- The fixed axle of a small roller that squeezes a freshly heated plastic seam.
- It hangs under a sprung sliding seat. Datum: the seat's flat underside, measured downward. An M6 screw comes through the seat and stands 6.4 mm out of it.
- The roller is 14 mm high, and its upper face lies 12 mm below the seat. It runs on two shielded ball bearings, 10 x 22 x 6 mm, one flush with each end and no spacer between their inner rings.
- A 12 mm washer with an M4 x 8 screw keeps the roller on from below.
- The seam presses on the roller with 20 N, midway up, and with 41 N when the seat is pushed right back against its spring.
- The seat slides back up to 7.5 mm when the film is thick. A heating block at up to 300 °C stands beside the roller, so the bearings are a 250 °C type.
- Quantity: 600 a year, one per machine.

The bearings set the size here, not the load. The journal is 10 mm in diameter, and at its root the stress is only 41 N x 7 mm / 92 mm³ = 3.1 N/mm². Free-cutting steel is ample, and it turns and taps quickly from 16 mm bar. Plastic would soften this close to the heating block.

- The body is 16 mm in diameter, for a broad foot against the seat. It stops 1 mm short of the bearing, and a 12.5 mm shoulder goes on to the inner ring, so the body can't rub on the turning outer ring. The inner ring is only about 13.8 mm across: a 14 mm shoulder would overhang it by 0.1 mm all round and could rub on the shield, which turns with the roller. At 12.5 mm the shoulder stays 0.65 mm inside the ring's edge.
- The shoulder lies 12 mm below the seat, which sets the roller's height.
- The journal is 14.1 mm long, 0.1 more than the roller. The washer therefore tightens against the stud's end and leaves the bearings free. Clamped without a spacer, the two inner rings would be squeezed together through the balls.
- The M6 thread is 10 mm deep and the M4 thread 8. Their core holes leave 3 mm of solid metal between them, or 0.5 mm between the points of the drills.

CAD program (CadQuery, mm):

```python
"""Front pinch stud, drawn upside down: its foot on the seat is z = 0, and z counts downward in the machine."""

import cadquery as cq

PLAY = 0.1  # the journal is longer than a roller with a bearing in each end by this
GAP = 0.2  # it would be shorter than a single bearing by this
LEAD_IN = 0.4
PITCH = {2.5: 0.45, 3: 0.5, 4: 0.7, 5: 0.8, 6: 1, 8: 1.25}  # ISO 261 coarse threads
BEARINGS = {  # ISO 15: bore, outside, width
    606: (6, 17, 6), 6001: (12, 28, 8), 6002: (15, 32, 9), 6004: (20, 42, 12), 6201: (12, 32, 10), 6900: (10, 22, 6),
}
SEAL_Z = 1000
PLATE_TOP = 1045
PLATE_T = 8
PLATE_Z = PLATE_TOP - PLATE_T
STUD_BARS, STUD_TAPS = {"gear": 25, "wheel": 20, "pinch": 16, "exit": 12}, (10, 8)
STUD_STEP = 1
PINCH_H = 14
SLIDER_H = 18
SLIDER_Z = PLATE_Z - SLIDER_H


def tap(piece, face, m, depth):
    """Blind threads, with the core hole three pitches deeper."""
    piece = piece.faces(face).workplane().hole(m, depth)
    return piece.faces(face).workplane().hole(round(m - PITCH[m], 1), depth + 3 * PITCH[m])


number = 6900
d = STUD_BARS["pinch"]
reach = SLIDER_Z - SEAL_Z - PINCH_H / 2
width = PINCH_H
end = 4

bore, _, single = BEARINGS[number]
shoulder = 12.5  # bears on the inner ring only, clear of the turning shield
tip = reach + width + (PLAY if width > single else -GAP)

piece = (
    cq.Workplane("XY")
    .circle(d / 2)
    .extrude(reach - STUD_STEP)
    .faces(">Z")
    .workplane()
    .circle(shoulder / 2)
    .extrude(STUD_STEP)
    .faces(">Z")
    .workplane()
    .circle(bore / 2)
    .extrude(tip - reach)
    .faces(">Z")
    .edges()
    .chamfer(LEAD_IN)
)
piece = tap(piece, "<Z", 6, STUD_TAPS[0])
piece = tap(piece, ">Z", end, STUD_TAPS[1])

result = piece
```
